- This part closes a robot joint's gear toward the motor and holds the motor shaft's rear bearing.
- Datum: the gear's fixed face, z = 0; the motor lies at positive z.
- It is trapped between that face and a housing shoulder at z = 3.5, in a 110 mm bore. Twelve M4 gear screws pass through on a 102 mm circle.
- An O-ring in the gear's face, 93 mm in mean diameter, seals on it.
- Bearing: 35 × 47 × 7 mm, sealed on both sides, from z = -5.5 to 1.5. Its outer ring is clamped by a ring threaded M48 × 0.75 from the gear side.
- Inside the gear there is room to 63 mm diameter; the motor's windings start at z = 5.5.
- Gear thrust: 126 N, both ways. The shaft turns at 3,000 rpm.
- Grease must stay out of the motor.
- 3,000 a year.

The thrust of 126 N is small; what counts is that the bearing sits true to the gear. The plate is turned from thick 6061-T6 tube, with a rim that fits the 110 mm bore with 0.02 mm of radial play.

The disc fills the 3.5 mm between gear and housing, and the gear's own screws clamp it through twelve 4.5 mm holes. It needs no screws of its own. Its flat face closes the O-ring.

The bearing is longer than the disc is thick, so a hub of 56 mm diameter reaches into the gear, 3.5 mm clear of it all round. The hub has a 4 mm wall outside the M48 thread. At the motor end a shoulder 2 mm high stops the bearing's outer ring, and the threaded ring presses it there, so thrust is held both ways. The plate ends 2 mm short of the windings.

CAD program (FreeCAD, mm):

```python
"""Large bearing plate. It closes the gear toward the motor and carries the rear bearing.
z runs toward the motor from the joint's output end, so the gear's fixed face, the brief's datum, lies at z = 46.5 here."""

import math
import FreeCAD as App
import Part
from FreeCAD import Vector

PILOT_PLAY = 0.02
LEAD_IN = 0.4
CLEARANCE = {2: 2.4, 3: 3.4, 4: 4.5, 6: 6.6, 8: 9, 10: 11}

screw = 4
gear_r = 55
gear_circle_r = 51
plate = (46.5, 50)
plate_hub_r = 28
bearing_r = 23.5
retainer = 48
bearings = (3, 41)

GEAR_SCREWS = 12
BEARING_WIDTH = 7
RETAINER_HUB = 4
RETAINER_THREAD = 4.5


def polar(r, angle, z=0):
    return Vector(r * math.cos(math.radians(angle)), r * math.sin(math.radians(angle)), z)


def circle_of(r, count, z=0):
    """Evenly spaced points that straddle the x axis."""
    return [polar(r, (k + 0.5) * 360 / count, z) for k in range(count)]


def broken(corners):
    """An outline's points; a corner with a third number is chamfered by that much."""
    points = []
    for k, corner in enumerate(corners):
        here = Vector(corner[0], 0, corner[1])
        if len(corner) == 2:
            points.append(here)
            continue
        for other in (corners[k - 1], corners[(k + 1) % len(corners)]):
            direction = Vector(other[0], 0, other[1]) - here
            points.append(here + direction * (corner[2] / direction.Length))
    return points


def half_section(corners):
    """The sketch of a round piece, from (radius, z) corners."""
    points = broken(corners)
    return Part.Face(Part.makePolygon(points + [points[0]]))


def bearing_plate_section():
    rim, low, shoulder = gear_r - PILOT_PLAY, bearings[1] - RETAINER_HUB, bearings[1] + BEARING_WIDTH
    return [(retainer / 2, low + RETAINER_THREAD), (retainer / 2, low), (plate_hub_r, low, LEAD_IN), (plate_hub_r, plate[0]), (rim, plate[0], 0.3), (rim, plate[1], LEAD_IN),
            (bearing_r - 2, plate[1]), (bearing_r - 2, shoulder), (bearing_r, shoulder), (bearing_r, low + RETAINER_THREAD + LEAD_IN)]


body = half_section(bearing_plate_section()).revolve(Vector(0, 0, 0), Vector(0, 0, 1), 360)
holes = [Part.makeCylinder(CLEARANCE[screw] / 2, plate[1] - plate[0] + 2, point)
         for point in circle_of(gear_circle_r, GEAR_SCREWS, plate[0] - 1)]

result = body.cut(holes)
Part.show(result)
```
